This is the fixed body of an upright ball screw stage with 102 mm of travel; measured from its middle, x down, y across and z out from the mounting face, it hangs on a column with M6 threads at (±76, ±76) and 4 mm dowels at (±100, 70). It carries two 15 mm wide rails, 280 mm long, at y = ±37 around x = 32, seated at z = 8 with M4 screws every 60 mm, and a bearing block at x = -118, seated at z = 6, with M5 threads at y = ±21 and 4 mm dowel holes at ±10. End plates at x = ±174 need M6 threads at y = ±63.5, z = 15.5, and dowels at ±75, z = 8; dust strips lie at z = 23.5 out to y = ±66, with M3 screws at x = 0 and ±146, y = ±61.5. Two limit switch boards, tripped by a magnet under the carriage, lie at z = 6, y = 15, around x = 24.5 and 141.5, each on two M2.5 screws 18 mm apart along x. The screw pulls with up to 2,100 N, the boards' 2.5 mm lead must get out under the moving carriage, and 20 are needed a year.

The rails need straight, parallel seats more than the base needs strength, so I mill it from 6061-T6 plate: rough both sides, let it rest, skim the underside and cut the rail seats last.

The section is a trough, 166 mm wide and 25 mm high, with a 6 mm floor that leaves room for the screw. One rail lies against a 2.5 mm shoulder and sets the direction. The other has 0.5 mm of play beside it and is aligned to the first.

The bearing block is screwed from below through countersinks. Two pressed dowels back up the friction: 2,100 N over both is 84 MPa in shear. The mounting screws sit in notches open to the sides, where a key reaches them. A window in the floor and a groove 4.5 mm wide under it lead the switch cable out, clear of the carriage.

The part in FreeCAD (millimetres):

```python
"""Screw stage base."""

import math
import FreeCAD as App
import Part
from FreeCAD import Vector

FINE = {12: 0.5, 14: 1.5}
PITCH = {2: 0.4, 2.5: 0.45, 3: 0.5, 4: 0.7, 5: 0.8, 6: 1, 8: 1.25, **FINE}
CLEAR = {2: 2.4, 2.5: 2.9, 3: 3.4, 4: 4.5, 5: 5.5, 6: 6.6}
CONE = 2.24  # countersunk head over thread size, ISO 10642
DOWEL_IN = 6
DOWEL_TIGHT, DOWEL_SLIP = 3.98, 4.03
STAGE_W = 166
HALF = STAGE_W / 2
SHORT = 348
BASE_H, BASE_KNEE, BASE_SLOPE = 25, 16, 30
BASE_SHOULDER = HALF - (BASE_H - BASE_KNEE) * math.tan(math.radians(BASE_SLOPE))
BASE_INSIDE, FLOOR, RAIL_SEAT, LEDGE = 56, 6, 8, 10.5
FOOT_SEAT, FOOT_NOTCH = 15, 12
STACK = 76
SIDE_GROOVE = (6, 2, 1)  # height, width and depth of the groove along each side
END_SCREW = (63.5, 15.5)
END_DOWEL = (75, 8)
STRIP_EDGE = 66
STRIP_SEAT = 23.5
STRIP_SCREW_Y, STRIP_SCREW_END, STRIP_GAP = 61.5, 28, 0.5
RAIL_Y = 37
RAIL_W = 15
RAIL_PITCH = 60
SHORT_RAIL = 280
SHORT_RAIL_X = 32
LIMIT_SCREW = 9
HALL_REACH, OVERRUN = 6, 1.5  # a switch opens 5.3 to 6.7 before the magnet is over it, and should do so OVERRUN past the range
SHORT_POST = (50, 15)
SHORT_WINDOW = -43
GROOVE = (4.5, 3.5)
Z_POSE = 13
Z_RANGE = (-71, 31)
SHORT_LIMITS = [Z_POSE - z + SHORT_POST[0] + end * (OVERRUN + HALL_REACH) for z, end in zip(Z_RANGE[::-1], (-1, 1))]
Z_DOWELS = [(-100, 70), (100, 70)]  # the base hangs on these, both pressed into the column
SCREW_SHOULDER = -112.5
BEARING_BLOCK = (20, 56, 50)
BEARING_LIP = 4.5
BEARING_SCREW = 21
BEARING_DOWEL = 10
UP = Vector(0, 0, 1)
DOWN = Vector(0, 0, -1)
SIDES = (1, -1)


def four(x, y):
    return [(a * x, b * y) for a in SIDES for b in SIDES]


def level(z, points):
    return [Vector(x, y, z) for x, y in points]


def rail_holes(length, middle=0):
    count = int((length - 12) // RAIL_PITCH) + 1
    return [middle + (k - (count - 1) / 2) * RAIL_PITCH for k in range(count)]


def strip_screws(length):
    return [(k * (length / 2 - STRIP_SCREW_END), STRIP_SCREW_Y) for k in (-1, 0, 1)]


SHORT_FEET = four(STACK, STACK)
BEARING_X = SCREW_SHOULDER + BEARING_LIP - BEARING_BLOCK[0] / 2


def block(x, y, z):
    """A box between three pairs of limits."""
    return Part.makeBox(abs(x[1] - x[0]), abs(y[1] - y[0]), abs(z[1] - z[0]), Vector(min(x), min(y), min(z)))


def pocket(x, y, z, radius):
    """A milled pocket between three pairs of limits, with round upright corners."""
    box = block(x, y, z)
    upright = [e for e in box.Edges if abs(e.tangentAt(e.FirstParameter).z) > 0.9]
    return box.makeFillet(radius, upright)


def drill(points, diameter, depth, into=DOWN):
    return [Part.makeCylinder(diameter / 2, depth, point, into) for point in points]


def tap(points, size, depth, into=DOWN, pitches=3):
    """A blind thread; the core hole runs so many pitches deeper."""
    return drill(points, size, depth, into) + drill(points, size - PITCH[size], depth + pitches * PITCH[size], into)


def countersink(points, size, depth, into=DOWN):
    return drill(points, CLEAR[size], depth, into) + mouth(points, CLEAR[size], CONE * size, into)


def mouth(points, diameter, outer, into=DOWN):
    return [Part.makeCone(outer / 2, diameter / 2, (outer - diameter) / 2, point, into) for point in points]


def both_sides(half):
    """A closed outline from its right half, which runs upward."""
    return half + [(-x, y) for x, y in reversed(half)]


def stage_base(length, feet, rail_xs, limits, lane, window, grooved):
    """The trough with its seats, notches, cable way and most of its holes."""
    ends = (-length / 2, length / 2)
    height, width, depth = SIDE_GROOVE
    outline = [Vector(ends[0], y, z) for y, z in both_sides([(HALF, 0), (HALF, BASE_KNEE), (BASE_SHOULDER, BASE_H)])]
    body = Part.Face(Part.makePolygon(outline + outline[:1])).extrude(Vector(length, 0, 0))
    body = body.cut(block(ends, (-BASE_INSIDE, BASE_INSIDE), (LEDGE, BASE_H)))
    body = body.cut(block(ends, (-RAIL_Y - RAIL_W / 2 - 0.5, RAIL_Y + RAIL_W / 2), (RAIL_SEAT, LEDGE)))  # the master rail lies against the +Y ledge
    body = body.cut(block(ends, (RAIL_W / 2 + 0.5 - RAIL_Y, RAIL_Y - RAIL_W / 2 - 0.5), (FLOOR, RAIL_SEAT)))
    body = body.cut(block(ends, (-STRIP_EDGE - STRIP_GAP, STRIP_EDGE + STRIP_GAP), (STRIP_SEAT, BASE_H)))  # ledges of the side strips
    for side in grooved:
        body = body.cut(block(ends, (side * (HALF - depth), side * HALF), (height - width / 2, height + width / 2)))
    body = body.removeSplitter()

    holes = tap(level(STRIP_SEAT, [(x, side * y) for x, y in strip_screws(length) for side in SIDES]), 3, 7)
    for x, y in feet:
        inner = math.copysign(STACK - FOOT_NOTCH / 2, y)
        holes.append(pocket((x - FOOT_NOTCH / 2, x + FOOT_NOTCH / 2), (inner, 2 * y), (FOOT_SEAT, BASE_H), FOOT_NOTCH / 2 - 0.5))
    holes += drill(level(FOOT_SEAT, feet), CLEAR[6], FOOT_SEAT)
    holes += drill(level(RAIL_SEAT, [(x, side * RAIL_Y) for x in rail_xs for side in SIDES]), 4, RAIL_SEAT)
    holes += drill(level(FLOOR, [(x + side * LIMIT_SCREW, lane) for x in limits for side in SIDES]), 2.5, FLOOR)
    holes.append(pocket((window - 4, window + 26), (lane - 9, lane + 4), (0, FLOOR), 3.5))
    holes.append(pocket((window - GROOVE[0] / 2, window + GROOVE[0] / 2), (-STAGE_W, lane), (0, GROOVE[1]), GROOVE[0] / 2 - 0.1))
    for end in SIDES:
        inward = Vector(-end, 0, 0)
        holes += tap([Vector(end * length / 2, side * END_SCREW[0], END_SCREW[1]) for side in SIDES], 6, 13, inward)
        holes += drill([Vector(end * length / 2, side * END_DOWEL[0], END_DOWEL[1]) for side in SIDES], DOWEL_TIGHT, DOWEL_IN + 1.5, inward)
    return body.cut(holes)


base = stage_base(SHORT, SHORT_FEET, rail_holes(SHORT_RAIL, SHORT_RAIL_X), SHORT_LIMITS, SHORT_POST[1], SHORT_WINDOW, SIDES)
holes = countersink(level(0, [(BEARING_X, side * BEARING_SCREW) for side in SIDES]), 5, FLOOR, UP)
holes += drill(level(FLOOR, [(BEARING_X, side * BEARING_DOWEL) for side in SIDES]), DOWEL_TIGHT, FLOOR)
holes += drill(level(0, Z_DOWELS), DOWEL_SLIP, 6, UP)

result = base.cut(holes).removeSplitter()
Part.show(result)
```
